Needed: the cooler body for a 10 W controller chip, 10,000 a year. Chip limit 105 °C, inlet air 55 °C.

Datum: middle of the chip; x along the card, y up, z from the board's front; mm.

- A 24 square contact face at z 2.6.
- Room: x -44 to 31, y -27 to 28, z up to 14.47.
- A fan stands in the body, on the chip's axis. It is 8.4 high, its impeller is 37 across, and its tips need 0.5 to 1.5 of clearance. It blows towards the board.
- The fan's 1 thick ears take M2 x 3.5 screws at radius 16, at 45°, 180° and 315°.
- The fan's plug must reach a header, 5.4 x 4.5, centred at x -2.9, y 17.2, from above. The plug is 4.4 x 3.6, 5.0 wide over its barbs, and sits centred at x -2.9, y 16.8.
- Four sprung 3 mm pins at x and y ±20.85, with 5.7 heads, press the body down with 27 N.
- The host's air, where there is any, moves along x.
- With the fan, the card may weigh little: aim for under 35 g here.

With 8.4 mm of fan under a 14.47 mm ceiling, the base can be 14.47 - 2.6 - 8.4 = 3.47 mm thick at most. I make it 3 mm. The fan screws then engage 2.5 mm and end 0.5 mm short of the contact face.

Aluminium 6063-T6 is extruded with its fins, sawn to 58 mm and anodised. Copper would weigh over three times as much. Thirteen fins, 8.4 mm high and tapering from 1.2 to 0.9 mm, run along x at 2.82 mm pitch. They stop 17.5 mm from the middle, so the pin heads, whose edges lie at 18.0, stand clear.

A 39 mm pocket is milled for the fan, which leaves 1 mm at the tips. Of nine cross cuts, 2 mm wide, the middle three fall within the pocket; the other six let its air leave sideways as well as along the fins. A 7 mm hole over the header passes the plug. I estimate 3.2 K/W from chip to air, or 87 °C, still to be tested.

CAD program (CadQuery, mm):

```python
"""Heat sink. Origin: middle of the contact face, which is at z 2.6 in the brief."""

from math import cos, radians, sin
import cadquery as cq

SINK_L, SINK_W, SINK_BASE = 58, 49.6, 3
FIN_COUNT, FIN_PITCH, FIN_H, FIN_ROOT, FIN_TIP = 13, 2.82, 8.4, 1.2, 0.9  # tips as thin as a die extrudes them
CUT_COUNT, CUT_PITCH, CUT_W = 9, 6, 2
POCKET_D = 39
PIN_PITCH = 41.7
PIN_HOLE = 3.2
ARM_ANGLES = (45, 180, 315)
SCREW_R = 16
FAN_THREAD = 2
LEAD_ANGLE = 100
LEAD_R = 16.5
LEAD_HOLE = 7


def polar(radius, angle):
    return radius * cos(radians(angle)), radius * sin(radians(angle))


PIN_PLACES = [(sx * PIN_PITCH / 2, sy * PIN_PITCH / 2) for sx in (-1, 1) for sy in (-1, 1)]
LEAD_PLACE = polar(LEAD_R, LEAD_ANGLE)
SCREW_PLACES = [polar(SCREW_R, angle) for angle in ARM_ANGLES]


def sink_section():
    """The extruded profile: a base and tapered fins."""
    points = [(SINK_W / 2, 0), (-SINK_W / 2, 0), (-SINK_W / 2, SINK_BASE)]
    for i in range(FIN_COUNT):
        y = (i - (FIN_COUNT - 1) / 2) * FIN_PITCH
        points += [
            (y - FIN_ROOT / 2, SINK_BASE),
            (y - FIN_TIP / 2, SINK_BASE + FIN_H),
            (y + FIN_TIP / 2, SINK_BASE + FIN_H),
            (y + FIN_ROOT / 2, SINK_BASE),
        ]
    points.append((SINK_W / 2, SINK_BASE))
    return points


sink = (
    cq.Workplane("YZ", origin=(-SINK_L / 2, 0, 0))
    .polyline(sink_section())
    .close()
    .extrude(SINK_L)
    # Round fin tips
    .edges("|X and >Z")
    .fillet(0.4)
)

# Cross cuts and the fan's pocket
base_top = cq.Workplane("XY", origin=(0, 0, SINK_BASE))
cross_cuts = base_top.rarray(CUT_PITCH, 1, CUT_COUNT, 1).rect(CUT_W, SINK_W).extrude(FIN_H)
pocket = cq.Workplane("XY", origin=(0, 0, SINK_BASE)).circle(POCKET_D / 2).extrude(FIN_H)
sink = sink.cut(cross_cuts).cut(pocket)

for places, diameter in ((PIN_PLACES, PIN_HOLE), (SCREW_PLACES, FAN_THREAD), ([LEAD_PLACE], LEAD_HOLE)):
    sink = sink.cut(cq.Workplane("XY").pushPoints(places).circle(diameter / 2).extrude(SINK_BASE))

result = sink
```
